Pool hose floats, and near the cleaner that lift has to be cancelled by a small weight the owner can shift by hand. The weight is a steel ring inside a two-part cover, and I would like both parts of the cover to come from one tool.

All sizes are about the hose's axis, from the middle of the weight. The ring is 56 mm outside, 54 mm inside and 18 mm long. The hose is corrugated: 46 mm over the crests, 41.6 mm at the roots, pitch 5.8 mm. Its end cuff is 49 mm across, and the weight has to pass over it.

Once on the corrugations it must stay where it is put, without tools or loose pieces. Expect chlorinated water, strong sun and drops onto paving. Two per cleaner makes 80,000 a year.

One tool for both halves means that each must mate with its own copy. Half of the rim therefore carries a lip and the other half a recess; turned over, two shells fit and are welded round the ring.

The 50 mm bore clears the cuff. Four fingers in each shell reach in to 22 mm radius, between the crests at 23 mm and the roots at 20.8 mm, and click from one corrugation to the next.

Passing the cuff, a finger opens 2.5 mm. It is 1.4 mm thick and about 17.6 mm long, but it curves with the bore across its 11 mm width. That makes it 2.0 mm deep in all, with its inner corners 1.1 mm from the neutral line, so the strain there is 3 × 1.1 × 2.5 / 17.6² = 2.7%. PP takes that repeatedly, which settles the material; the grade must be stabilised against the sun, since plain PP turns brittle outdoors.

The finger's tip is thinned to stay clear of the steel ring while it is open; the gap there is small and should be checked on first mouldings. Outside, the cover is 61 mm across with rounded ends, and each shell runs 21 mm from the seam.

The model, in FreeCAD:

```python
"""Hose weight shell. Half of the hose weight's cover. Its bore passes the hose's cuff, and its sprung fingers ride over the cuff and click into the corrugations.
Half of its rim has a lip and half a recess"""

import math
import FreeCAD as App
import Part
from FreeCAD import Vector

DRAFT = 1
SHELL_WALL, LIP_HIGH, LIP_PLAY = 2.5, 2.4, 0.1
RIDGE = 0.4  # the ridge that melts in ultrasonic welding, in which the seam closes by as much
HOSE_R = 23
CUFF_R = 24.5
WEIGHT_R = 30.5
WEIGHT_LONG = 42
WEIGHT_BORE_R = CUFF_R + 0.5
WEIGHT_CORE_D = 56
WEIGHT_CORE_LONG = 18
FINGERS, FINGER_WIDE, FINGER_THICK, FINGER_R = 4, 11, 1.4, 22
FINGER_LEAD_IN, FINGER_TIP = 1.1, 0.5  # the tip clears the ballast while the finger rides over the cuff

ORIGIN, Z_AXIS = Vector(0, 0, 0), Vector(0, 0, 1)


def tan(degrees):
    return math.tan(math.radians(degrees))


def outline(points):
    return Part.makePolygon([*points, points[0]])


def oblong(x0, x1, half, z):
    return outline([Vector(x0, -half, z), Vector(x1, -half, z), Vector(x1, half, z), Vector(x0, half, z)])


def tapered_block(x0, x1, half, z0, z1, draft=DRAFT):
    """A block of its stated size at z0 and smaller by the draft at z1."""
    less = abs(z1 - z0) * tan(draft)
    return Part.makeLoft([oblong(x0, x1, half, z0), oblong(x0 + less, x1 - less, half - less, z1)], True, True)


def sector(points, start=0, angle=360):
    """The solid of a (radius, z) outline turned about the z axis, from one bearing through an angle, in degrees."""
    profile = Part.Face(outline([Vector(r, 0, z) for r, z in points]))
    return profile.rotated(ORIGIN, Z_AXIS, start).revolve(ORIGIN, Z_AXIS, angle)


def lip_outline(inner, outer, way):
    """The lip by which one shell sits in the other, with the ridge on its tip"""
    middle, draft = (inner + outer) / 2, LIP_HIGH * tan(DRAFT)
    return [(r, way * z) for r, z in [(inner, -0.5), (outer, -0.5), (outer - draft, LIP_HIGH), (middle + 0.1, LIP_HIGH + RIDGE),
                                      (middle - 0.1, LIP_HIGH + RIDGE), (inner + draft, LIP_HIGH)]]


def finger_face():
    """The inner face of a finger of the hose weight, from its root to its nose, which lies between two corrugations."""
    return [(WEIGHT_BORE_R + 0.1, WEIGHT_LONG / 2 - SHELL_WALL), (HOSE_R + 0.1, 2.3), (FINGER_R, 0.9), (FINGER_R, -1.3)]


high, seat, roof = WEIGHT_LONG / 2, WEIGHT_CORE_LONG / 2 + 0.1, WEIGHT_LONG / 2 - SHELL_WALL
outer = WEIGHT_CORE_D / 2 + 0.2
step, face = (outer + WEIGHT_R) / 2, finger_face()

back = [(r + FINGER_THICK, z) for r, z in face[1::-1]]
tip = [(FINGER_R + FINGER_LEAD_IN + out, face[-1][1] - FINGER_LEAD_IN) for out in (0, FINGER_TIP)]
finger = sector([*face, *tip, *back, (back[-1][0], roof + 1), (face[0][0] + 0.3, roof + 1)], -30, 60)
# the finger's sides draw in towards its tip
low, top = -5, high + 5
low_half, top_half = [FINGER_WIDE / 2 + (z - roof) * tan(DRAFT) for z in (low, top)]
sides = outline([Vector(0, -low_half, low), Vector(0, low_half, low), Vector(0, top_half, top), Vector(0, -top_half, top)])
finger = finger.common(Part.Face(sides).extrude(Vector(WEIGHT_R + 5, 0, 0)))

shell = sector([(face[0][0], roof), (outer - 0.1, roof), (outer + 0.15, 0), (WEIGHT_R, 0), (WEIGHT_R - 0.4, high - 3), (WEIGHT_R - 1.2, high - 1),
                (WEIGHT_R - 3, high), (WEIGHT_BORE_R + 0.9, high), (WEIGHT_BORE_R + 0.2, high - 0.8)])
rib = tapered_block(outer - 1.8, outer + 0.8, 1, roof + 1, seat)  # ribs that the ballast ends on
parts = []
for i in range(FINGERS):
    bearing = i * 360 / FINGERS
    parts.append(finger.rotated(ORIGIN, Z_AXIS, bearing + 90 / FINGERS))
    parts.append(rib.rotated(ORIGIN, Z_AXIS, bearing - 90 / FINGERS))
parts.append(sector(lip_outline(outer + 0.2, step, -1), 1, 178))
shell = shell.multiFuse(parts).removeSplitter()
recess = sector([(outer - 1, 0), (step + LIP_PLAY, 0), (step + LIP_PLAY - 0.05, LIP_HIGH), (outer - 1, LIP_HIGH)], 180, 180)
shell = shell.cut(recess).removeSplitter()

result = shell
Part.show(result)
```
